- Users turn a microscope's objective turret by its rim. This part gives the fingers hold there.
- The rim is a plain metal cylinder, 80 mm across and 8.9 mm high. Below it the turret tapers inward.
- Heights from the turret's top face: the rim runs from -11.7 to -2.8 mm. A fixed housing, 78.6 mm across, begins at +0.5 mm and must not be touched.
- Indexing takes about 170 N mm, many times a day; the part must not slip on the rim.
- Wiped with 70% ethanol; immersion oil gets on it.
- 5 to 40 °C.
- 3,000 a year.

A soft ring that holds by its own stretch needs no groove, glue or screw, so I mould it in TPE. Its bore is 78.1 to 78.3 mm, about 2.3% under the rim.

Taking a modulus of 10 MPa, the ring's stress is 0.23 MPa and it presses with 0.23 x 3 / 40 = 0.017 MPa. Over 8.2 mm of rim that is about 35 N; with a friction of 0.5 at 40 mm radius it holds some 700 N mm, four times the indexing torque. Oil under the ring would lower this, which is to be tested.

The ring is 9.5 mm high and ends 2 mm below the fixed housing. It is about 3 mm thick, and 24 flutes, 0.9 mm deep, leave broad ribs for the fingertips. The outside is slightly conical, for draft.

CAD program (OpenSCAD, mm):

```openscad
// Turret grip.

$fn = 96;

eps = 0.01;

GRIP = [[84.6, -11], [84, -1.5], [78.1, -1.5], [78.3, -11]];  // stretched over the turret
GRIP_RIBS = 24;

// A solid of revolution about z from a closed (diameter, z) section.
module spun(points) {
    rotate_extrude($fn = 360)
        polygon([for (p = points) [p[0] / 2, p[1]]]);
}

// Grip flutes along a cone, between the axes.
module flute(count, d0, z0, d1, z1, width, depth = 0.5) {
    a = [d0 / 2 + width / 2 - depth, 0, z0];
    b = [d1 / 2 + width / 2 - depth, 0, z1];
    along = b - a;
    for (k = [0 : count - 1])
        rotate([0, 0, (k + 0.5) * 360 / count])
            translate(a)
                rotate([0, atan2(along[0], along[2]), 0])
                    cylinder(d = width, h = norm(along));
}

difference() {
    spun(GRIP);
    flute(GRIP_RIBS, 84.6, -12, 84, -0.5, 6, 0.9);
}
```
